Two slotted light sensors beside a linear stage signal its home point and one end of travel, 434 and 462 mm from mid-length, and need a carrier on the side of the base. Measured from the base's underside and side face, they stand 19 up and 8.25 out; each is 23 long, 13 wide and 15 high, weighs 3 g, takes two M3 screws 16 apart along the travel, and has a 5.7 mm socket that reaches 2 below its foot, while the base offers M3 square nuts that slide in a groove 7 up. A flag runs through the sensors with its tip 27 up, the machine frame lies at 0, the room ends 20 out, and people wipe here with isopropanol; 600 a year are wanted.

With only a few grams to carry, this can be thin sheet: 1.5 mm stainless 304, laser-cut, deburred, bent to radii of one thickness and passivated, so it stands isopropanol without a coating.

The sensors are 28 mm apart, so one bracket 60 long holds both, and its cut holes fix their spacing. Its leg lies on the base with two 3.4 mm holes 40 apart, 7 up; the sliding nuts let the whole bracket be set along the travel. The leg ends 2.5 above the machine frame.

The shelf's top is at 19. Tapped directly, it would give an M3 screw only 1.5 / 0.5 = 3 turns, so it has 4.2 mm holes for clinch nuts instead, of the hardened kind made for stainless sheet, as ordinary ones are too soft to clinch into 304. Two 6 mm holes let the sockets through. The outer edge turns up 10.5 mm and shields the lower part of the sensors from a wiping hand, 1.75 clear of them and within the room at 18 out. Square upper end corners and raw laser-cut edges could cut that hand, so the two corners are rounded to 3 mm, which leaves the edge at its full height to 1.5 beyond the sensors, and all edges are deburred but those of the 4.2 mm holes, where the clinch nuts need the metal to grip.

The part in build123d (millimetres):

```python
"""Long bracket."""

from build123d import *

UP = (0, 0, 1)
FRONT = (0, -1, 0)
HANGING = (Align.CENTER, Align.CENTER, Align.MAX)
PITCH = {2: 0.4, 3: 0.5, 4: 0.7, 5: 0.8, 6: 1}


class Holes:
    """Like holes in a face that looks toward `out`."""
    def __init__(self, at, out, d, depth,
                 kind="drill",  # or tap, ream
                 blind=False,
                 head=(),  # counterbore: diameter, depth
                 sink=0,  # 90 degree countersink: diameter
                 drilled=0):  # depth, where the core hole goes on as a passage
        self.at, self.out, self.d, self.depth = at, out, d, depth
        self.kind, self.blind, self.head, self.sink, self.drilled = kind, blind, head, sink, drilled

    @property
    def pilot(self):
        """Diameter and depth as drilled."""
        under = {"drill": 0, "ream": 0.2, "tap": PITCH.get(self.d)}[self.kind]
        return round(self.d - under, 2), self.drilled or self.depth + self.blind * under * (5 if self.kind == "ream" else 3)


def grid(xs, ys, zs):
    return [(x, y, z) for x in xs for y in ys for z in zs]


def row(count, pitch):
    return [(i - (count - 1) / 2) * pitch for i in range(count)]


STROKE, OVERRUN = 850, 10
WIDTH = 140
SIDE = WIDTH / 2
REACH = STROKE / 2 + OVERRUN
GROOVE_Z = 7
TABLE_W = 116
TABLE_Y = TABLE_W / 2
FLAG_X = -27
FLAG_T = 1.5
FLAG_OUT = 21
BRACKET_T, BRACKET_OUT, BRACKET_FOOT_Z, SHELF_Z, GUARD_Z = 1.5, 18, 2.5, 19, 29.5
GUARD_R = 3  # upper end corners, where people wipe by hand
LONG_X = -448
LONG_L = 60
SENSOR_XS = (FLAG_X - REACH, -434, FLAG_X + REACH)  # end of travel, home, other end of travel; the last has a bracket of its own
SENSOR_Y = -(TABLE_Y + FLAG_OUT - FLAG_T / 2)
COLLAR_D = 5.7
SENSOR_HOLES, CLINCH_D = Holes(grid(row(2, 16), [0], [3]), UP, 3.4, 3), 4.2


def bracket_holes(middle, length):
    """Clearance holes of the leg; holes of the shelf for clinch nuts and for leads."""
    xs = [x - middle for x in SENSOR_XS if abs(x - middle) < length / 2]
    return (Holes(grid(row(2, length - 20), [-BRACKET_T], [GROOVE_Z]), FRONT, 3.4, BRACKET_T),
            Holes(grid([at + x for at in xs for x, _, _ in SENSOR_HOLES.at], [SENSOR_Y + SIDE], [SHELF_Z]), UP, CLINCH_D, BRACKET_T),
            Holes(grid(xs, [SENSOR_Y + SIDE], [SHELF_Z]), UP, COLLAR_D + 0.3, BRACKET_T))


def profile(corners):
    with BuildLine() as line:
        FilletPolyline([c[:2] for c in corners], radius=[c[2] for c in corners], close=True)
    return Face(Wire(line.edges()))


def drill(*patterns):
    for holes in patterns:
        with Locations([Plane(p, z_dir=holes.out) for p in holes.at]):
            for d, depth in filter(None, [(holes.d, holes.depth), holes.blind and holes.pilot, holes.head]):
                Cylinder(d / 2, depth, align=HANGING, mode=Mode.SUBTRACT)
            if holes.sink:
                Cone(0, holes.sink / 2, holes.sink / 2, align=HANGING, mode=Mode.SUBTRACT)


middle = LONG_X
length = LONG_L

t, out = BRACKET_T, -BRACKET_OUT
with BuildPart() as zed:
    with BuildSketch(Plane.YZ):
        add(profile([(0, BRACKET_FOOT_Z, 0), (0, SHELF_Z, 2 * t), (out + t, SHELF_Z, t), (out + t, GUARD_Z, 0),
                     (out, GUARD_Z, 0), (out, SHELF_Z - t, 2 * t), (-t, SHELF_Z - t, t), (-t, BRACKET_FOOT_Z, 0)]))
    extrude(amount=length / 2, both=True)
    fillet(zed.edges().filter_by(Axis.Y).group_by(Axis.Z)[-1], GUARD_R)
    drill(*bracket_holes(middle, length))  # all edges are deburred but those of the clinch nuts' holes

result = zed.part
```
